A palletizing station of 378 kg needs a long member down each side of its base. Measure x from the base's centreline, y from its middle, z from the floor.
- It stands on a floor plate with its top at z = 40 and its edge at x = 210.
- Two fork tunnels end against it at x = 197, centred at y = ±320. Forks need 130 × 48 mm clear above the floor plate.
- Levelling feet (M16) at x = 262, y = ±620 push up through 70 mm square blocks whose tops are at z = 105, with up to 2,000 N each.
- Deck plates lie at z = 205 and end at x = 320. Their M5 screws are at x = 290, y = ±40, ±160, ±240 and ±600.
- End panels close the base at y = ±669.
- A pallet guide meets the face x = 320 near one end: four M8 on a 28 mm square round a 22 mm cable passage, 25 mm from the end, z = 141. The screws go through the wall into a tapped pad of 48 × 48 × 10 mm, welded inside it.
- 800 a year; hands touch it during service.

The feet, the deck and the floor plate ask for seats at three heights. One bent section gives all three: a web on the floor plate, a shelf at z = 105 for the feet, an outer wall, and a 45 mm flange under the deck. Laser-cut S235 needs no tooling of its own, and three bends replace the long welds of a built-up beam.

The sheet is 5 mm thick, which gives the M5 deck screws about six threads without nuts. The shelf alone does not have to carry a foot's 2,000 N: the end panel crosses the section 49 mm away and stiffens it.

Two notches of 130 × 48 mm in the web's lower edge let the forks through. The guide's holes are cut at both ends although each side uses one set. That makes the rail symmetrical, so the same piece, turned round, serves left and right. Open cut edges are broken by 0.3 mm for the hands that reach in.

CAD program (build123d, mm):

```python
"""Side rail. Here its length runs along z, from one end at z = 0; y is the height above the floor, and x is the brief's x."""

from dataclasses import dataclass
from build123d import *

PITCH = {2.5: 0.45, 3: 0.5, 4: 0.7, 5: 0.8, 6: 1, 8: 1.25, 10: 1.5, 12: 1.75, 16: 2}
CLEAR = {2.5: 2.9, 3: 3.4, 4: 4.5, 5: 5.5, 6: 6.6, 8: 9, 10: 11, 12: 13.5, 16: 18}
BASE_WIDTH, BASE_LENGTH, DECK_Z, DECK, PANEL = 640, 1350, 210, 5, 6
EDGE_BREAK = 0.3
KEEL_WIDTH, FLOOR_Z, FLOOR = 420, 20, 20
RAIL, RAIL_BEND, RAIL_SHELF_Z, RAIL_FLANGE, RAIL_INSET = 5, 6, 105, 45, 8
RAIL_LENGTH = BASE_LENGTH - 2 * PANEL
DECK_SCREW_X, DECK_SCREW_Y = 290, (40, 160, 240, 600)
FEET = (524, 1240)
FORK_WAY = (130, 48)
FORK_Y = 320
GUIDE_CABLE, GUIDE_SCREWS = (25, 141), (28, 28)  # the cable's hole: across, up; the square of screws round it
GUIDE_PASSAGE = 22


def corner_points(x, y, z=0, centre=(0, 0)):
    return [Vector(centre[0] + sx * x / 2, centre[1] + sy * y / 2, z) for sx, sy in ((1, 1), (-1, 1), (-1, -1), (1, -1))]


def chamfered(corners):
    """Corners (u, v) or (u, v, chamfer) as plain points."""
    points = []
    for k, corner in enumerate(corners):
        here = Vector(corner[:2])
        others = (corners[k - 1], corners[(k + 1) % len(corners)]) if len(corner) > 2 else ()
        points += [here + (Vector(o[:2]) - here).normalized() * corner[2] for o in others] or [here]
    return [(round(p.X, 4), round(p.Y, 4)) for p in points]


def outline(corners, plane=Plane.XY):
    return plane * Face(Wire.make_polygon(chamfered(corners)))


def block(size, centre, radius=0, mode=Mode.ADD):
    """A block that stands on the middle of its underside, with round upright edges."""
    with BuildSketch(Plane(centre)) as plan:
        RectangleRounded(size[0], size[1], radius) if radius else Rectangle(size[0], size[1])
    extrude(plan.sketch, size[2], mode=mode)


@dataclass
class Drilling:
    """A drilled hole; tap is the depth of its thread, sink the diameter of its countersink."""
    at: Vector
    way: Vector
    d: float
    depth: float
    tap: float = 0
    sink: float = 0
    pitch: float = 0
    reamed: bool = False

    @property
    def drill(self):
        return round((self.d - (self.pitch or PITCH[self.d])) * 20 + 0.01) / 20 if self.tap else self.d - 0.2 * self.reamed


UP, DOWN, RIGHT, LEFT, BACK, FRONT = (Vector(v) for v in ((0, 0, 1), (0, 0, -1), (1, 0, 0), (-1, 0, 0), (0, 1, 0), (0, -1, 0)))


def tapped(points, way, d, thread):
    return [Drilling(Vector(p), way, d, thread + 3 * PITCH[d], thread) for p in points]


def plain(points, way, d, depth):
    return [Drilling(Vector(p), way, d, depth) for p in points]


def drill(holes):
    """Cuts drilled holes with their points; threads stand at the major diameter."""
    cutters = []
    for h in holes:
        r, core, full = h.d / 2, h.drill / 2, h.tap or h.depth - 0.1
        mouth = [(h.sink / 2, 0), (r, h.sink / 2 - r)] if h.sink else [(r, 0)]
        step = [(r, full), (core, full)] if core < r else []
        at = Plane(h.at, z_dir=h.way).location
        section = outline([(0, 0), *mouth, *step, (core, h.depth), (0, h.depth + 0.6 * core)], Plane.XZ)
        cutters.append(at * Solid.revolve(section, 360, Axis.Z))
    add(cutters, mode=Mode.SUBTRACT)


@dataclass
class Folded:
    """A sheet folded along z: its middle line, thickness, inside radius, length, cut holes, drilled holes, notches (z, width, height) in its first edge,
    and slots (x, y, width, depth) in the upper end of a leg that lies along x."""
    line: list
    sheet: float
    bend: float
    length: float
    cut: tuple = ()
    drilled: tuple = ()
    notches: tuple = ()
    slots: tuple = ()


FRAME_TOP, FLOOR_TOP, KEEL_X, SIDE_X = DECK_Z - DECK, FLOOR_Z + FLOOR, KEEL_WIDTH / 2 - RAIL_INSET, BASE_WIDTH / 2


def from_both_ends(along):
    return along, RAIL_LENGTH - along


GUIDE_SCREW_POINTS = corner_points(*GUIDE_SCREWS, 0, GUIDE_CABLE)
SIDE_RAIL = Folded([(KEEL_X - RAIL / 2, FLOOR_TOP), (KEEL_X - RAIL / 2, RAIL_SHELF_Z + RAIL / 2), (SIDE_X - RAIL / 2, RAIL_SHELF_Z + RAIL / 2),
                    (SIDE_X - RAIL / 2, FRAME_TOP - RAIL / 2), (SIDE_X - RAIL_FLANGE, FRAME_TOP - RAIL / 2)], RAIL, RAIL_BEND, RAIL_LENGTH,
                   cut=plain([(FEET[0] / 2, RAIL_SHELF_Z, z) for z in from_both_ends((RAIL_LENGTH - FEET[1]) / 2)], BACK, CLEAR[16], RAIL)
                   + plain([(SIDE_X, GUIDE_CABLE[1], z) for z in from_both_ends(GUIDE_CABLE[0])], LEFT, GUIDE_PASSAGE, RAIL),
                   drilled=tapped([(DECK_SCREW_X, FRAME_TOP, z) for y in DECK_SCREW_Y for z in from_both_ends(RAIL_LENGTH / 2 - y)], FRONT, 5, RAIL + 2)
                   + plain([(SIDE_X, p.Y, z) for p in GUIDE_SCREW_POINTS for z in from_both_ends(p.X)], LEFT, CLEAR[8], RAIL + 1),
                   notches=[(z, *FORK_WAY) for z in from_both_ends(RAIL_LENGTH / 2 - FORK_Y)])
f = SIDE_RAIL
deburred = True

with BuildPart() as piece:
    with BuildSketch():
        with BuildLine():
            FilletPolyline(*f.line, radius=f.bend + f.sheet / 2)
        trace(line_width=f.sheet)
    extrude(amount=f.length, dir=UP)
    if f.cut or f.drilled:
        drill([*f.cut, *f.drilled])
    for z, width, height in f.notches:
        block((f.sheet, 2 * height, width), (*f.line[0], z - width / 2), mode=Mode.SUBTRACT)
    for x, y, width, depth in f.slots:
        block((width, f.sheet, depth), (x, y, f.length - depth), mode=Mode.SUBTRACT)
    if deburred:
        cut_faces = piece.faces().filter_by(GeomType.PLANE).filter_by(lambda face: 2 * face.area < f.sheet * face.outer_wire().length)
        chamfer([e for e in cut_faces.edges() if e.length > f.sheet + EDGE_BREAK], EDGE_BREAK)

result = piece.part
```
